The pilot's camera on a quadcopter hangs between two upright side plates. Design one that serves on either side.

Datum: y runs to the tail from the frame's centre, z up from the lower deck's upper face, mm.
- The decks are 25 apart. The lower one has slots at y = -58 and -40, the upper one at y = -39.5. Each slot is 1.7 wide and 6.9 long with round ends, in a deck 2 thick.
- The camera's pivot is an M2 thread at y = -57.3, z = 13.5. A second M2 thread lies 5.5 below it when the camera is level.
- The camera tilts from level to 45° up, stops at both ends and is held by tightening its screws.
- Pillars limit the plate to between y = -67.8 and -32.7.
- The camera pulls with 1 N at full thrust.

18 are needed each year.

The plate has to locate itself between the decks and hold an angle. The load is only 1 N, so 1.5 mm phenolic laminate is enough, routed in one set-up.

Two tabs below and one above drop into the decks' slots, so the plate needs no screws of its own. Each tab is 6 mm long, and its corners meet the slot's round ends, which removes the play. It is 1.8 mm high and stays within the 2 mm deck. A 1.6 mm round relief at each tab's root clears the cutter's radius, so the plate's edge sits flat on the deck.

The pivot is a 2.2 mm hole. The second screw runs in an arc slot of 5.5 mm radius, cut so that its ends stop the screw at 0 and 45°. Both screws clamp the plate when tightened. The plate is flat and has no handed feature, so it fits either side.

The part in CadQuery (millimetres):

```python
"""Camera plate. Lies flat: its x is the frame's y, its y the frame's z plus 4, so the lower deck's upper face is at y = 4."""

from math import cos, degrees, radians, sin
import cadquery as cq

PLATE_T = 2
STANDOFF_L = 25
Z_BOTTOM = 2
Z_ARM = Z_BOTTOM + PLATE_T
Z_TOP = Z_ARM + STANDOFF_L
M2 = 2
M2_CLEAR = 2.2
CAMERA_PLATE_T = 1.5
PIVOT_Y = -57.3
PIVOT_Z = 17.5
TILT_MAX = 45
LOCK_RADIUS = 5.5  # second screw, under the pivot
CAMERA_PLATE = [(-67, Z_ARM, 0), (-33.2, Z_ARM, 0), (-33.2, 9, 2), (-43.5, 13.5, 2), (-43.5, 19, 2), (-33.2, 23, 2), (-33.2, Z_TOP, 0), (-45, Z_TOP, 0),
                (-49, 23.5, 3), (-57, 26.5, 4), (-67, 26.5, 2)]
LOWER_TABS, UPPER_TABS, TAB_L, TAB_H, TAB_RELIEF = (-58, -40), (-39.5,), 6, 1.8, 1.6


def polar(radius, angle):
    return radius * cos(radians(angle)), radius * sin(radians(angle))


plate = cq.Workplane("XY").polyline([(x, y) for x, y, r in CAMERA_PLATE]).close().extrude(CAMERA_PLATE_T)
for x, y, r in CAMERA_PLATE:
    if r:
        plate = plate.edges(cq.selectors.NearestToPointSelector((x, y, CAMERA_PLATE_T / 2))).fillet(r)

for tabs, level, way in ((LOWER_TABS, Z_ARM, -1), (UPPER_TABS, Z_TOP, 1)):
    reliefs = (
        cq.Workplane("XY")
        .pushPoints([(y + side * (TAB_L + TAB_RELIEF) / 2, level) for y in tabs for side in (1, -1)])
        .circle(TAB_RELIEF / 2)  # clears the cutter's radius from the tab's root
        .extrude(CAMERA_PLATE_T)
    )
    tongues = (
        cq.Workplane("XY")
        .pushPoints([(y, level + way * TAB_H / 2) for y in tabs])
        .rect(TAB_L, TAB_H)
        .extrude(CAMERA_PLATE_T)
    )
    plate = plate.cut(reliefs).union(tongues)

pivot = cq.Workplane("XY", origin=(PIVOT_Y, PIVOT_Z, 0))
plate = plate.cut(pivot.circle(M2_CLEAR / 2).extrude(CAMERA_PLATE_T))

spare = degrees((M2_CLEAR - M2) / 2 / LOCK_RADIUS)
start, middle, end = (-90 - a for a in (spare, TILT_MAX / 2, TILT_MAX - spare))
inner, outer = LOCK_RADIUS - M2_CLEAR / 2, LOCK_RADIUS + M2_CLEAR / 2
slot = (
    cq.Workplane("XY", origin=(PIVOT_Y, PIVOT_Z, 0))
    .moveTo(*polar(outer, start))
    .threePointArc(polar(outer, middle), polar(outer, end))
    .tangentArcPoint(polar(inner, end), relative=False)
    .threePointArc(polar(inner, middle), polar(inner, start))
    .tangentArcPoint(polar(outer, start), relative=False)
    .close()
    .extrude(CAMERA_PLATE_T)
)
plate = plate.cut(slot)  # its ends stop the tilt

result = plate
```
